On a page-turning robot, a finger holds down the right-hand page. Its carrier slides in the book bed and is set by hand to the book's width. Make five a year, for indoor use.

Datum: the bed's right edge at the channel's centre, Z 0 on its face.

- Bed: 15 thick, edge 181 long, channel at mid-length.
- Channel: dovetail, 16.3 wide at the face, 10 deep, flanks 25° from vertical down to 8.5, 91.3 long, mouth chamfered 3.
- Travel: 0 to 71 outward, then a stop. A 5 mm screw body in the channel's floor, 6 inside the edge, stands 3.1 up and may serve as that stop. Its spring pin pushes up with 9 N.
- Servo: shaft along the edge, pointing to the book's foot, 25 above the face, 20.5 outside the bed's edge when pushed in. Case 40.7 × 19.8, shaft 10 off centre; flange 54 × 18.5 with M4 holes 49 × 10; lead grommet 7 wide, standing out 3.5 at the shaft's end.
- Loads: 3 N at the finger in use, 1.0 N·m at stall.

With 71 mm of travel, the tongue needs nearly the whole channel: 91 mm, which leaves 20 engaged at the stop. A closed groove under it takes the screw body, so the stop costs no extra part. The play is 0.3 mm a side, and the spring pin takes it up by lifting the tongue 0.6 mm into the flanks.

The rail is 10 wide, as long as the bed's edge and drawn flush with its face; lifted by the pin, it stands 0.6 mm above it. From it rises a plate 30 × 10 × 60 for the servo, with a foot that spreads by 10 mm on each side. The servo's screws lie only 3.7 mm from the window's end, and an insert would leave about 1 mm of wall. Lock nuts in hexagon pockets are safer. A notch lets the servo go straight in with its grommet.

I print it upright in PETG, layers along the tongue, with support under the tongue and in the window. Thumb grooves on the plate's edge lie in line with the tongue, where a push doesn't cock it.

The part in CadQuery (millimetres):

```python
"""Right guide. Origin on the rail's inner top edge; +x is outward."""

import math
import cadquery as cq

FIT = 0.3  # sliding play between prints
LEAD_IN = 0.5
M4_CLEAR = 4.5
M4_NUT = 7
BED_W = 220
BED_T = 15
BED_TOP = 112.5
CHANNEL_Y = 22
BED_L = 2 * (BED_TOP - CHANNEL_Y)  # length of the bed's edge, with the channel at its middle
CHANNEL_W, CHANNEL_DEPTH, FLANK_DEPTH, FLANK_ANGLE, MOUTH = 16.3, 10, 8.5, 25, 3
SIDE_PLUNGER_X = 104
PLUNGER_D = 5
PLUNGER_UP = 3.1
GRIP_PITCH, GRIP_DEPTH = 3, 0.8  # thumb grips in line with the tongues, where a push can't cock them
SERVO_OFFSET = 10
SERVO_WINDOW, SERVO_PITCH = (41.6, 20.5), (49, 10)
SERVO_NOTCH = (3.5, 7.8)  # in the window's end, so that the servo goes straight in with its grommet
SERVO_LIP = 4
SIDE_SET, SIDE_OUT = 41, 30  # pulled out as set; further to the stop, with 20 of tongue in the channel
RAIL_W, SIDE_TONGUE = 10, 91
PLATE_W, PLATE_T, PLATE_H, PLATE_X, PLATE_FOOT = 30, 10, 60, 20.5, 10
FINGER_Z = PLATE_H / 2 - BED_T + SERVO_OFFSET


def dovetail(length, play, tip):
    """A tongue from its mouth at x = 0 toward -x, with its top at z = 0."""
    flare = FLANK_DEPTH * math.tan(math.radians(FLANK_ANGLE))
    stations = [(0, MOUTH), (-MOUTH, 0), (tip - length, 0), (-length, -tip)]
    sections = []
    for x, wider in stations:
        top, floor = CHANNEL_W / 2 - play + wider, play - CHANNEL_DEPTH
        side = [(top + flare, floor), (top + flare, -FLANK_DEPTH), (top, 0)]
        outline = side + [(-y, z) for y, z in reversed(side)]
        sections.append(cq.Wire.makePolygon([cq.Vector(x, y, z) for y, z in outline], close=True))
    return cq.Workplane(obj=cq.Solid.makeLoft(sections, True))


def tongue(length, reach):
    """It slides in a channel. A plunger runs in the groove under it, and meets the groove's end when it is reach from the tongue's root."""
    start = 2
    groove_l = reach + PLUNGER_D / 2 - start
    groove = (
        cq.Workplane("XY", origin=(-start - groove_l / 2, 0, FIT - CHANNEL_DEPTH))
        .rect(groove_l, PLUNGER_D + 4 * FIT)
        .extrude(PLUNGER_UP)
    )
    return dovetail(length, FIT, LEAD_IN).cut(groove)


def grip(count, length):
    """V grooves side by side along z, each running along y, in the face x = 0."""
    return (
        cq.Workplane("XZ")
        .rarray(1, GRIP_PITCH, 1, count)
        .polygon(4, 2 * GRIP_DEPTH)
        .extrude(length / 2, both=True)
    )


def servo_seat(depth):
    """Window, grommet notch, screw holes and nut pockets for a standard servo, toward +y from the face that its flange lies on."""
    length, width = SERVO_WINDOW
    flange = cq.Workplane("XZ", origin=(0, 0, -SERVO_OFFSET))
    window = (
        flange.rect(width + 2 * LEAD_IN, length + 2 * LEAD_IN)
        .workplane(offset=-LEAD_IN)
        .rect(width, length)
        .workplane(offset=LEAD_IN - depth)
        .rect(width, length)
        .loft(ruled=True)
    )
    notch = flange.moveTo(0, length / 2).rect(SERVO_NOTCH[1], 2 * SERVO_NOTCH[0]).extrude(-depth)
    screws = (
        flange.rarray(SERVO_PITCH[1], SERVO_PITCH[0], 2, 2)
        .circle(M4_CLEAR / 2)
        .extrude(-depth)
    )
    # Nut pockets, open to the window
    lip = cq.Workplane("XZ", origin=(0, SERVO_LIP, -SERVO_OFFSET))
    nuts = (
        lip.rarray(SERVO_PITCH[1], SERVO_PITCH[0], 2, 2)
        .polygon(6, (M4_NUT + FIT) / math.cos(math.radians(30)))
        .extrude(SERVO_LIP - depth)
    )
    slots = (
        lip.rarray(SERVO_PITCH[1], 1, 2, 1)
        .rect(0.6 * M4_NUT, SERVO_PITCH[0])
        .extrude(SERVO_LIP - depth)
    )
    return window.union(notch).union(screws).union(slots).union(nuts)


inner = PLATE_X - PLATE_W / 2
rail = cq.Workplane("XY").box(RAIL_W, BED_L, BED_T).translate((RAIL_W / 2, 0, -BED_T / 2))
plate = (
    cq.Workplane("XY")
    .box(PLATE_W, PLATE_T, PLATE_H, centered=(True, True, False))
    .translate((PLATE_X, 0, -BED_T))
)
# Chamfered foot of the servo plate
foot = (
    cq.Workplane("XY")
    .center(RAIL_W / 2, 0)
    .rect(RAIL_W, PLATE_T + 2 * PLATE_FOOT)
    .workplane(offset=PLATE_FOOT)
    .center(inner / 2, 0)
    .rect(RAIL_W - inner, PLATE_T)
    .loft(ruled=True)
)
guide = (
    rail.union(tongue(SIDE_TONGUE, BED_W / 2 + SIDE_SET + SIDE_OUT - SIDE_PLUNGER_X))
    .union(plate)
    .union(foot)
    .cut(servo_seat(PLATE_T).translate((PLATE_X, -PLATE_T / 2, FINGER_Z)))
    .cut(grip(4, PLATE_T).translate((PLATE_X + PLATE_W / 2, 0, -CHANNEL_DEPTH / 2)))
)

result = guide
```
